- Two of these hang a video unit under an aircraft's roof plate, one along each long side. 6,000 a year.
- Datum: the centre of the plate's underside; x across, y along.
- The unit is 37.8 mm in x, 44 in y and 14.4 high, with corners of R1.5 or more. Its side and end sockets must stay reachable.
- M3 countersunk screws come down at (12.5, ±27) and reach 5.5 mm below the plate. They must tighten firmly and not work loose.
- A 20 mm battery strap crosses between unit and plate, and comes up past the plate's edge at x = 14.2.
- Room: 18 mm down, x up to 22; standoffs of 6 mm diameter at (12.5, ±36).
- The unit must stay put in 8 g pull-outs and hard landings.

The unit should be gripped without a clamp and cushioned in landings, which suits TPU. At 6,000 a year it is moulded. The same shape, turned half round, serves the other side, so one tool is enough.

The half is a channel round the unit's long side, 0.3 mm tight on each full dimension of the unit. A 5.3 mm ledge carries it from below. Walls and floor start at 1.2 mm, and 1° of draft thickens the wall toward the top. A 37 × 12.4 mm window frees the side sockets, and the open middle frees the ends.

The rail holds the unit 1.7 mm below the plate. It is cut back over 37 mm of length and out to x = 16.6, so the strap can cross and rise beside the plate.

Two 4 mm thick ears carry 4.3 mm holes for 4.6 mm threaded metal inserts. Inserts as long as the ear take the screw's clamping force instead of the TPU. Side slots core out the ears.

CAD program (CadQuery, mm):

```python
"""Cradle half. A channel round one long side of the video unit, hung under the top plate by two ears. z = 0 is its top."""

import math
import cadquery as cq

DRAFT = 1
SOFT_R = 0.6
SOFT_GRIP = 0.3  # interference across every press fit in TPU
CRADLE_SCREW = (12.5, 27)  # and the same at y = -27
SOFT_WALL = 1.2
VIDEO_UNIT = (44, 37.8, 14.4)
UNIT_L, UNIT_W, UNIT_H = (size - SOFT_GRIP for size in VIDEO_UNIT)
UNIT_R = 1.5  # takes a plain box with corners of this radius or more
CRADLE_CORNER = (2.2, 1.4)
CRADLE_FLOOR, RAIL_T = 1.2, 1.7  # a battery strap passes between the unit and the top plate
CRADLE_H = CRADLE_FLOOR + UNIT_H + RAIL_T
LEDGE_W = 5.3
SIDE_WINDOW = (37, 12.4)
FLANGE = [(16.6, 18.5), (7.8, 22.5), (7.8, 29), (10.5, 31.7), (14.3, 31.7)]  # one end; a 20 mm strap comes up between the two
FLANGE_CORNER_Y = 28.3
FLANGE_T = 4
FLANGE_SLOT_Y, FLANGE_SLOT = 25.2, (4.4, 1.4, 2.5)  # cores out each ear from the side
EAR_NUT_D = 4.6


def outline(end_points):
    """A polygon with round corners, the same at both ends; end_points is the end at positive y."""
    points = [(u, -v) for u, v in reversed(end_points)] + end_points
    return cq.Sketch().polygon(points + points[:1]).vertices().fillet(SOFT_R)


def unit_room():
    """What the video unit fills."""
    return (
        cq.Workplane("XY", origin=(0, 0, -RAIL_T))
        .rect(UNIT_W, UNIT_L)
        .extrude(-UNIT_H)
        .edges("|Z")
        .fillet(UNIT_R)
    )


lean = CRADLE_H * math.tan(math.radians(DRAFT))
side, end = UNIT_W / 2 + SOFT_WALL + lean, UNIT_L / 2 + SOFT_WALL + lean
corner = [(side, end - CRADLE_CORNER[1]), (side - CRADLE_CORNER[0], end)]
ear = [(side, FLANGE_CORNER_Y)] + FLANGE[::-1]
x, y = CRADLE_SCREW

# the channel, open towards the middle of the unit
inner = (
    cq.Workplane("YZ", origin=(UNIT_W / 2 - LEDGE_W, 0, 0))
    .rect(4 * end, 4 * CRADLE_H)
    .extrude(-2 * side)
)
strap_gap = cq.Workplane("XY").rect(2 * FLANGE[0][0], 2 * FLANGE[0][1]).extrude(-RAIL_T)
channel = (
    cq.Workplane("XY")
    .placeSketch(outline(corner + [(0, end)]))
    .extrude(-CRADLE_H, taper=DRAFT)
    .cut(inner)
    .cut(strap_gap)
)

ears = cq.Workplane("XY").placeSketch(outline(ear)).extrude(-FLANGE_T, taper=DRAFT)

window = (
    cq.Workplane("YZ", origin=(0, 0, -RAIL_T - UNIT_H / 2))
    .rect(*SIDE_WINDOW)
    .extrude(UNIT_W)
    .edges("|X")
    .fillet(SOFT_R)
)
slots = (
    cq.Workplane("YZ", origin=(side, 0, 0))
    .pushPoints([(FLANGE_SLOT_Y, -FLANGE_T / 2), (-FLANGE_SLOT_Y, -FLANGE_T / 2)])
    .rect(*FLANGE_SLOT[:2])
    .extrude(-FLANGE_SLOT[2])
)
nut_holes = (
    cq.Workplane("XY")
    .pushPoints([(x, y), (x, -y)])
    .circle((EAR_NUT_D - SOFT_GRIP) / 2)
    .extrude(-FLANGE_T)
)

result = channel.union(ears).cut(unit_room()).cut(window).cut(slots).cut(nut_holes)
```
